- Right half of a drone's body shell, from y = 181 to 293 mm behind the nose. It encloses the rear part of the battery. x runs outward from the centre line, z up from the wing's chord plane.
- Outside: half width 75 at y = 181, 108 at 255, 148 at 273. Top at z = 45 to 50, bottom near -76.
- Front neighbour: three tongues reach in 5, their faces 1.3 under the skin, at x = 16 and 52 below and 55 above.
- Rear neighbour: 2 × 6 dowels at (x, z) = (28, 38) and (120, 2). Power leads pass aft.
- Left half on x = 0. Wing root plate on x = 148, behind y = 273.
- Hatch, 1 thick and flush: half width 43 at y = 181, 48 at 245, closing at 275. There a sprung bolt catches, its top 2.35 under the skin.
- Battery tray: underside z = -51.6, carried at x = 35, 25 N down at y = 264.
- As light as possible; 100 a year.

Weight rules here, so the shell is foamed PLA, 0.8 mm thick, printed without a mould. It stands on its rear end, where a 0.9 mm former closes the section. From there the outline only draws inward, from 148 to about 75 mm, so the widest end is on the bed. The former has a large opening for the leads and holes for the two dowels.

A 1.6 mm upright web at x = 35 rises from the belly and carries the tray. The 25 N from the plug goes straight down it into the skin.

Round the hatch runs a ledge 4.5 mm wide, between 1.2 and 2.2 mm under the outer surface. The hatch lies flush on it with 0.2 mm to spare, and the bolt slides beneath with 0.15. The ledge's outer edge slopes into the skin so that it prints. A flange 7 mm deep along the centre line gives the left half a face to be glued to, which a 0.8 mm edge would not.

The part in CadQuery (millimetres):

```python
"""Pod 2 right. Drawn as its left twin, with X outward, and mirrored at the end: the finished part lies at negative X, from 0 to -148."""

import math
import cadquery as cq

POD_SKIN = 0.8
RIB = 0.9
EDGE = 0.8
GLUE = 0.1
DOWEL = (2, 6)
DOWEL_HOLE = 2.1
DOWEL_BOSS = 4.6
ROOT_X = 150
ROOT_LE = 273
ROOT_TE = 501
WING_FOIL = {1: (0.16, 0.29, 0.14, 0.17), -1: (-0.096, -0.04, -0.042, -0.047)}  # Eppler 205, shape weights above and below
PLATE = 2  # each root plate
SEAMS = (181, 293)
POD_END = 615
NOSE_Z, TUBE_Z = -20, -13  # heights of the camera and of the tail tube
FRONT_OUTLINE = [(0, -2), (9, 0), (23, 12), (38, 36), (55, 78), (66, 132), (76, 184), (91, 231), (108, 255), (128, 268), (ROOT_X, ROOT_LE), (175, 274.6), (210, 276.9)]
REAR_OUTLINE = [(0, 629), (6, 625), (12, POD_END), (22, 594), (36, 571), (53, 549), (74, 530), (100, 515), (126, 505), (ROOT_X, ROOT_TE), (175, 498.6), (210, 495.1)]
CROWN = [(-2, NOSE_Z), (14, 1), (44, 17), (78, 28), (160, 43), (260, 50), (360, 46), (440, 36), (520, 20), (POD_END, TUBE_Z + 12)]  # y, z
KEEL = [(-2, NOSE_Z), (14, -40), (44, -55), (78, -64), (160, -74), (260, -77), (360, -74), (440, -66), (520, -50), (POD_END, TUBE_Z - 12)]  # y, z
FULLNESS = {1: (2, 3.4), -1: (2.6, 3.6)}  # how back and belly fall away to the wing root
ROUNDING = (110, 30)  # the lengths over which they round off toward the front and the rear outline
KEEL_BAND, BAY_X, RAIL_X = 7, 56, 35  # glue flange on the centre line, bay walls, battery rails
MAIN_BAY = (-9.5, 50, 41.5)  # opening in the former: z, half width, half height
FORMER_DOWELS = [(28, 38), (120, 2)]  # x, z
HATCH = [(0, 95), (14, 98), (28, 110), (37, 131), (42, 170), (46, 215), (48, 245), (45, 262), (35, 272), (18, 275), (0, 275)]  # from the tongue to the latch
LEDGE = 4.5
LEDGE_DEPTH = (1.2, 2.2)
TRAY_T = 1.6
BATTERY_Z = -50
SIDES = (1, -1)
ALL = (-1200, 1200)


def curve(xs, ys):
    """The natural cubic spline through a table."""
    n, h = len(xs), [b - a for a, b in zip(xs, xs[1:])]
    c, d, m = [0.0] * n, [0.0] * n, [0.0] * n
    for i in range(1, n - 1):
        pivot = 2 * (h[i - 1] + h[i]) - h[i - 1] * c[i - 1]
        c[i] = h[i] / pivot
        d[i] = (6 * ((ys[i + 1] - ys[i]) / h[i] - (ys[i] - ys[i - 1]) / h[i - 1]) - h[i - 1] * d[i - 1]) / pivot
    for i in range(n - 2, 0, -1):
        m[i] = d[i] - c[i] * m[i + 1]

    def value(x):
        i = 0
        while i < n - 2 and xs[i + 1] <= x:
            i += 1
        b = (x - xs[i]) / h[i]
        a = 1 - b
        return a * ys[i] + b * ys[i + 1] + ((a**3 - a) * m[i] + (b**3 - b) * m[i + 1]) * h[i] ** 2 / 6

    return value


def solve(f, lo, hi):
    """Where f changes its sign between lo and hi."""
    rising = f(hi) > f(lo)
    for _ in range(48):
        mid = (lo + hi) / 2
        lo, hi = (lo, mid) if (f(mid) > 0) == rising else (mid, hi)
    return (lo + hi) / 2


def steps(a, b, n):
    return [a + (b - a) * k / n for k in range(n + 1)]


def outline(points):
    """y over x along a half outline that is square to the centre line."""
    both = [(-x, y) for x, y in points[:0:-1]] + points
    run = [0.0]
    for a, b in zip(both, both[1:]):
        run.append(run[-1] + math.dist(a, b))
    x_of, y_of = (curve(run, values) for values in zip(*both))
    known = {}

    def y_at(x):
        if x not in known:
            known[x] = y_of(solve(lambda t: x_of(t) - abs(x), run[len(points) - 1], run[-1]))
        return known[x]

    return y_at


pod_front, pod_rear = outline(FRONT_OUTLINE), outline(REAR_OUTLINE)
PROFILE = {side: curve([math.sqrt(y - rows[0][0]) for y, _ in rows], [z for _, z in rows]) for side, rows in ((1, CROWN), (-1, KEEL))}


def weigh(weights, f):
    return sum(w * math.comb(3, i) * f**i * (1 - f) ** (3 - i) for i, w in enumerate(weights))


def pod_z(x, y, side):
    """The pod's back (1) or belly (-1): crown or keel blended into the wing's root section, and rounded off toward the outline."""
    chord, (front, rear) = ROOT_TE - ROOT_LE, ROUNDING
    fore, aft = max(ROOT_LE - y, 0) / (ROOT_LE - CROWN[0][0]), max(y - ROOT_TE, 0) / (POD_END - ROOT_TE)
    mid = NOSE_Z * fore**1.6 + TUBE_Z * aft**1.6
    taper = 1 - 0.5 * math.sin(aft * math.pi / 2) ** 2  # the sharp trailing edge turns into a round cone

    def rounded(at):
        ahead, behind = max(y - pod_front(at), 0), max(pod_rear(at) - y, 0)
        return math.sqrt(ahead / (ahead + front)) * (behind / (behind + rear)) ** taper

    f = (y - ROOT_LE) / chord
    on = min(max(f, 0), 1)
    f = on + 0.06 * math.tanh((f - on) / 0.06)
    wing = weigh(WING_FOIL[side], f) * math.sqrt(f + front / chord) * ((1 - f) * chord + rear)
    body = (PROFILE[side](math.sqrt(y - CROWN[0][0])) - mid - side * on * EDGE / 2) / rounded(0)
    power, fall = FULLNESS[side]
    swell = max(1 - abs(x / ROOT_X) ** power, 0) ** fall
    return mid + rounded(x) * (wing + (body - wing) * swell) + side * on * EDGE / 2


def pod_width(y):
    return solve(lambda x: pod_front(x) - y, 0, FRONT_OUTLINE[-1][0])


def pod_rib(y, x, start=-3.0):
    """Points on the upright cut from the centre line at y to the pod's edge at x; u runs inward from the edge."""
    def point(u, side, shift=0.0):
        reach, r = x + shift, start / x + (1 - start / x) * math.cos(u * math.pi / 2)
        px, py = reach * r, y + (pod_front(reach) - y) * r + (pod_front(reach) - pod_front(x)) * (1 - r)
        return cq.Vector(px, py, pod_z(px, py, side))
    return point


def pod_cut(y, x0, x1):
    """Points on the cut across the pod at y, from x0 to x1."""
    def point(u, side, shift=0.0):
        x = x0 + (x1 - x0) * u
        return cq.Vector(x, y + shift, pod_z(x, y + shift, side))
    return point


def inside(point, u, side, wall):
    """The point of a section's plane that lies wall under the skin."""
    if not wall:
        return point(u, side)
    e, run = 1e-3, point(1, 1) - point(0, 1)
    along = point(min(u + e, 1), side) - point(max(u - e, 0), side)
    normal = along.cross(point(u, side, 0.01) - point(u, side)).normalized()
    flat = cq.Vector(run.x, run.y, 0).normalized()
    inward = (flat * along.z - cq.Vector(0, 0, along.dot(flat))).normalized() * side
    return point(u, side) + inward * (wall / abs(inward.dot(normal)))


def spline(points, closed=False):
    return cq.Edge.makeSpline(points, periodic=closed, parameters=[float(k) for k in range(len(points) + closed)])


def section(point, wall=0.0, n=18):
    """The outline of a skin, or of the room inside it, which ends where it gets narrower than EDGE."""
    room = lambda u: inside(point, u, 1, wall).z - inside(point, u, -1, wall).z - EDGE
    lo = solve(room, 0.002, 0.5) if wall and room(0.002) < 0 else 0.002 if wall else 0
    top, low = ([inside(point, u, side, wall) for u in steps(lo, 1, n)] for side in SIDES)
    centre = cq.Edge.makeLine(low[-1], top[-1])
    if (top[0] - low[0]).Length < EDGE * 0.4:
        return cq.Wire.assembleEdges([spline(top[:0:-1] + low), centre])
    return cq.Wire.assembleEdges([spline(top[::-1]), cq.Edge.makeLine(top[0], low[0]), spline(low), centre])


def pod_skin(wall=0.0):
    """The left half of the pod segment, a little past its ends."""
    y0 = SEAMS[0] - 1
    # the cuts fan out along the fillet of the leading edge
    cuts = [pod_rib(y, x) for y, x in [(y0, pod_width(y0)), (197, 80), (214, 85), (232, 91), (250, 98), (268, 107), (286, 117), (304, 128), (322, 140), (340, 152), (358, 164), (376, 176), (394, 188)]]
    return cq.Workplane(obj=cq.Solid.makeLoft([section(cut, wall) for cut in cuts]))


def roof(depth):
    """All that lies more than depth under the pod's back, round the hatch."""
    wires = []
    for y in steps(HATCH[0][1] - 5, HATCH[-1][1] + 5, 9):
        half = min(0.085 * y + 38, 61)
        top = [inside(pod_cut(y, -half, half), u, 1, depth) for u in steps(0, 1, 10)]
        corners = [top[-1], cq.Vector(top[-1].x, y, -5 - depth), cq.Vector(top[0].x, y, -5 - depth), top[0]]
        wires.append(cq.Wire.assembleEdges([spline(top), *cq.Wire.makePolygon(corners).Edges()]))
    return cq.Workplane(obj=cq.Solid.makeLoft(wires))


def block(x, y, z):
    """A box between two limits on each axis."""
    return cq.Workplane(origin=(x[0], y[0], z[0])).box(x[1] - x[0], y[1] - y[0], z[1] - z[0], centered=False)


def symmetric(points):
    return points + [(-x, y) for x, y in points[::-1] if x]


def across(y):
    """The workplane at y, with X and Z as its axes; it extrudes forward."""
    return cq.Workplane("XZ", origin=(0, y, 0))


def dowels(d, length):
    """Pegs across the seam at the former."""
    return across(SEAMS[1] + length / 2).pushPoints(FORMER_DOWELS).circle(d / 2).extrude(length)


def hatch_rim(grow, z):
    """The hatch's outline, grown; z gives the height of each of its points."""
    line = cq.Edge.makeSpline([cq.Vector(x, y, 0) for x, y in symmetric(HATCH)], periodic=True)
    points = [line.positionAt(t) + line.tangentAt(t).cross(cq.Vector(0, 0, grow)) for t in steps(0, 1, 36)[:-1]]
    return cq.Wire.assembleEdges([spline([cq.Vector(p.x, p.y, z(p)) for p in points], True)])


def hatch_prism(grow):
    return cq.Workplane(obj=cq.Solid.extrudeLinear(hatch_rim(grow, lambda p: 8), [], cq.Vector(0, 0, 60)))


def hatch_ledge():
    """The frame under the hatch's rim, and the room that the hatch takes out of the skin."""
    under = lambda depth: lambda p: pod_z(p.x, p.y, 1) - depth  # its outer edge slopes, to print without support
    rims = ((0.8, lambda p: 8), (0.8, under(3)), (3.4, under(0.2)), (3.4, lambda p: 68))
    frame = (
        cq.Workplane(obj=cq.Solid.makeLoft([hatch_rim(*rim) for rim in rims], True))
        .intersect(roof(POD_SKIN / 2))
        .cut(roof(LEDGE_DEPTH[1]))
    )
    opening = hatch_prism(0).cut(roof(LEDGE_DEPTH[0])).union(hatch_prism(-LEDGE))
    return frame, opening


def keel_band(y0, y1, side):
    """The glue flange along the centre line."""
    outer, inner = ([cq.Vector(0, y, pod_z(0, y, side) - side * depth) for y in steps(y0, y1, 5)] for depth in (POD_SKIN / 2, KEEL_BAND))
    rim = cq.Wire.assembleEdges([spline(outer), cq.Edge.makeLine(outer[-1], inner[-1]), spline(inner[::-1]), cq.Edge.makeLine(inner[0], outer[0])])
    return cq.Workplane(obj=cq.Solid.extrudeLinear(rim, [], cq.Vector(POD_SKIN, 0, 0)))


def bay_opening():
    """The openings in the former."""
    reach = RIB + 0.3
    plane = across(SEAMS[1] + reach)
    bay = (
        plane.center(0, MAIN_BAY[0])
        .rect(2 * MAIN_BAY[1], 2 * MAIN_BAY[2])
        .extrude(2 * reach)
        .edges("|Y")
        .fillet(26)
    )
    return bay.union(across(SEAMS[1] + reach).center(BAY_X + 26, -3).ellipse(19, 14).extrude(2 * reach))


def pod_segment():
    """The left half of the pod segment: skin, a former on the end that it is printed on, centre flange and hatch ledge."""
    y0, y1 = SEAMS
    root = ROOT_X - PLATE
    room = (
        pod_skin(POD_SKIN)
        .intersect(block((-1, root - POD_SKIN), (y0 - 0.5, y1 - RIB), ALL))
        # battery rail
        .cut(block((RAIL_X - POD_SKIN, RAIL_X + POD_SKIN), ALL, (-90, BATTERY_Z - TRAY_T - GLUE)))
        .cut(dowels(DOWEL_BOSS, DOWEL[1]))
    )
    limits = block((0, root), (y0, y1), ALL)
    frame, opening = hatch_ledge()
    return (
        pod_skin()
        .intersect(limits)
        .cut(room)
        .union(keel_band(y0, y1, -1))
        .union(keel_band(HATCH[-1][1] + 2, y1, 1))
        .cut(bay_opening())
        .union(frame.intersect(limits))
        .cut(opening)
        .cut(dowels(DOWEL_HOLE, DOWEL[1] + 1))
    )


result = pod_segment().mirror("YZ")
```
